A quadcopter's rotor head swivels ±15° on this shaft, driven by a servo at its inner end, z = 0.

- Bearings: 12 mm bore, at z = 18.5 to 23.5 and 56 to 61. Inner rings are 14.9 mm outside; the outer rings' housing ends at z = 61. The shaft must stay put endwise.
- Servo horn: 2.5 mm thick, from z = 0.5, 7 mm wide at the axis, flanks opening 5° upward. It drops in from above and must fit one way round only.
- Head: plastic seats, 18.96 mm with a flat below, z = 61.5 to 69.5, and 11.94 mm from z = 87.5. Two M2.5 screws enter at z = 65.5.
- Two 2.3 mm and two 1 mm cores run from the head through the shaft and leave downward between the inner bearing and the horn. Nylon edging, 0.6 mm thick, is glued round the rim of their opening and laps 1 mm over it.
- Loads: 10 N across at z = 119.5; servo stall 0.26 N m.

The cores decide the section: a 9 mm bore inside an 11.98 mm shaft that slides into the inner rings. Bending at the outer bearing is 10 × 61 = 610 N mm, or 5 MPa, so 6061 aluminium is ample. I turn it from bar, both bearing seats in one cut, then mill the openings.

A 14.5 mm shoulder, 0.5 mm long, meets only the inner ring and keeps the hub off the housing. A circlip groove, 11.5 mm across, holds the other end. The 19 mm hub has a flat that clocks the head and two M2.5 holes; the nose runs on to 91.5 mm for the second seat.

The inner end has a wedge slot 4 mm deep, with a lead-in. Behind it the lower half of the tube is cut away for 10 mm to let the cores out. The edging keeps the milled rim from chafing them as the shaft swivels. No thrust bends the shaft there, and at stall the half left sees about 21 MPa of shear.

The model, in build123d:

```python
"""Spindle."""

import functools
import math
from build123d import *

LEAD_IN = 0.5
HORN_W = 7
HORN_TAPER = 5
NECK_START, NECK_L = 44, 42.5
BEARING_W = 5
SPINDLE_START, SPINDLE_L, SPINDLE_BORE = 25.5, 91.5, 9
SPINDLE_D, SHOULDER_D = 11.98, 14.5  # slides in the inner rings
HUB_D, HUB_L, HUB_FLAT = 19, 8, 8.5  # the flat clocks the head
GROOVE_D = 11.5
GROOVE_W = 1.1
SLOT_W, SLOT_DEPTH, SLOT_LEAD, SLOT_LEAD_ANGLE = HORN_W + 0.05, 4, 0.8, 30  # takes the servo horn
WINDOW_Z = 11
WINDOW_L = 10
HEAD_REAR = 87
SEAT_1 = NECK_START - SPINDLE_START  # along the spindle
SEAT_2 = SEAT_1 + NECK_L - BEARING_W
HUB_Z = HEAD_REAR - SPINDLE_START
CUT = Mode.SUBTRACT


def half_section(*points):
    """The face to revolve about z, from (radius, z) points."""
    with BuildSketch(Plane.XZ) as section:
        Polygon(*points, align=None)
    return section.sketch


def wedge(width, low, top):
    """The horn's outline, so wide at the axis."""
    slope = math.tan(math.radians(HORN_TAPER))
    with BuildSketch() as outline:
        Polygon(*[(side * (width / 2 + slope * z), z) for side, z in ((-1, low), (1, low), (1, top), (-1, top))], align=None)
    return outline.sketch


@functools.cache
def make_spindle():
    """Hollow swivel shaft; z = 0 is the end at the servo, and +y is its underside"""
    r, groove, hub, bore, c = SPINDLE_D / 2, GROOVE_D / 2, HUB_D / 2, SPINDLE_BORE / 2, 0.3
    mouth = SLOT_W + 2 * SLOT_LEAD * math.tan(math.radians(SLOT_LEAD_ANGLE))
    with BuildPart() as spindle:
        revolve(half_section((bore, 0), (r - c, 0), (r, c), (r, SEAT_1 - GROOVE_W), (groove, SEAT_1 - GROOVE_W), (groove, SEAT_1),
                             (r, SEAT_1), (r, SEAT_2 + BEARING_W), (SHOULDER_D / 2, SEAT_2 + BEARING_W), (SHOULDER_D / 2, HUB_Z), (hub, HUB_Z),
                             (hub, HUB_Z + HUB_L - LEAD_IN), (hub - LEAD_IN, HUB_Z + HUB_L), (r, HUB_Z + HUB_L), (r, SPINDLE_L - LEAD_IN),
                             (r - LEAD_IN, SPINDLE_L), (bore, SPINDLE_L)), Axis.Z)
        with BuildSketch():
            add(wedge(SLOT_W, -hub, hub), rotation=180)
        extrude(amount=SLOT_DEPTH, mode=CUT)
        for width, z in ((mouth, 0), (SLOT_W, SLOT_LEAD)):
            with BuildSketch(Plane.XY.offset(z)):
                add(wedge(width, -hub, hub), rotation=180)
        loft(mode=CUT)
        with Locations((0, 0, WINDOW_Z)):
            Box(HUB_D, HUB_D, WINDOW_L, align=(Align.CENTER, Align.MIN, Align.CENTER), mode=CUT)
        with Locations((0, HUB_FLAT, HUB_Z)):
            Box(HUB_D, HUB_D, HUB_L, align=(Align.CENTER, Align.MIN, Align.MIN), mode=CUT)
        with Locations((0, 0, HUB_Z + HUB_L / 2)):
            Cylinder(2.5 / 2, 2 * HUB_D, rotation=(0, 90, 0), mode=CUT)  # M2.5 in both walls
    return spindle.part


result = make_spindle()
```
